A walking robot's two hip roll drives hang behind its pelvis. This part joins them to the pelvis. Datum: midway between the roll axes, x sideways, z up.

- Drives: axes at x = ±95, z = 0, faces in one plane. Each has a 74 mm pilot, six M4 threads on a 92 mm circle and three 4 mm dowels on 85 mm. Each may be turned about its axis.
- The output flange stands 9 mm proud of that face, and a moving bracket lies on it.
- Pelvis keel, 52 mm wide, on the other side: M5 threads at x = ±15, z = -35 and 26.
- Deck edge, same side: M4 threads at x = ±32, z = 48.
- Either leg can apply 150 N m about a vertical axis.
- Dry rooms; 50 a year.

The moving bracket leaves less than 9 mm, so the plate is 8 mm thick and clears it by 1 mm. It is milled from 7075, because a plate this thin has to bend under 150 N m.

The outline is a band round two 52 mm radii, 294 x 104 mm. I turn each drive 30° outward. Two of its six screws then lie toward the keel and share the pull, where otherwise one would take most of it. The weakest section runs through the middle window and two keel screws, where 104 - 43 - 2 x 5.5 = 50 mm of width is left: 150,000 / (50 x 8² / 6) = 281 MPa on average. Stress at the hole edges is higher and needs a test.

The drives' M4 screws are countersunk from the front, so no head touches the bracket. The 74 mm bores have lead-ins on the drives' side and centre them; reamed holes take the dowels. A 44 x 43 mm window opens the middle.

The part in CadQuery (millimetres):

```python
"""Back plate."""

import cadquery as cq

HIP_X = 95
SLIP = 0.02
LEAD_IN = 0.4
CLEARANCE = {4: 4.5, 5: 5.5}
COUNTERSINK = 2.24  # times the thread, ISO 10642
PILOT = 74
CASE_SCREW = 4
CASE_CIRCLE = 92
CASE_COUNT = 6
DOWEL_CIRCLE = 85
DOWEL_COUNT = 3
DOWEL = 4
PLATE_T = 8
ROLL_FACE = 76  # y of the roll units' mounting face
ROLL_PLUG = 30  # outward from upright, so that two of the case's screws lie toward the keel and share the pull there
BACK_PLATE_R = 52
DECK_Z = 44
DECK_T = 8
KEEL_BOLTS = [(x, z) for x in (-15, 15) for z in (-35, 26)]
TONGUE_BOLTS = (-32, 32)

PLATE_FRONT = ROLL_FACE - PLATE_T


def front(x=0):
    """The plate's front face, drawn in (x, z)."""
    return cq.Workplane("XZ", origin=(x, PLATE_FRONT, 0))


def tongue_spots():
    return [(x, DECK_Z + DECK_T / 2) for x in TONGUE_BOLTS]


plate = (
    front()
    .slot2D(2 * (HIP_X + BACK_PLATE_R), 2 * BACK_PLATE_R)
    .extrude(-PLATE_T)
    .pushPoints([(-HIP_X, 0), (HIP_X, 0)])
    .hole(PILOT)
    .faces(">Y")
    .edges(cq.selectors.RadiusNthSelector(0))
    .chamfer(LEAD_IN)
)

# The dowel holes and countersunk holes of each roll unit
for side in (-1, 1):
    upright = 90 - side * ROLL_PLUG
    plate = (
        plate.copyWorkplane(front(side * HIP_X))
        .polarArray(DOWEL_CIRCLE / 2, upright + 60, 360, DOWEL_COUNT)
        .hole(DOWEL + SLIP)
        .copyWorkplane(front(side * HIP_X))
        .polarArray(CASE_CIRCLE / 2, upright + 180 / CASE_COUNT, 360, CASE_COUNT)
        .cskHole(CLEARANCE[CASE_SCREW], COUNTERSINK * CASE_SCREW, 90)
    )

plate = (
    plate.copyWorkplane(front())
    .pushPoints(KEEL_BOLTS)
    .hole(CLEARANCE[5])
    .copyWorkplane(front())
    .pushPoints(tongue_spots())
    .hole(CLEARANCE[4])
)

window = front().center(0, -4.5).rect(44, 43).extrude(-PLATE_T).edges("|Y").fillet(6)

result = plate.cut(window)
```
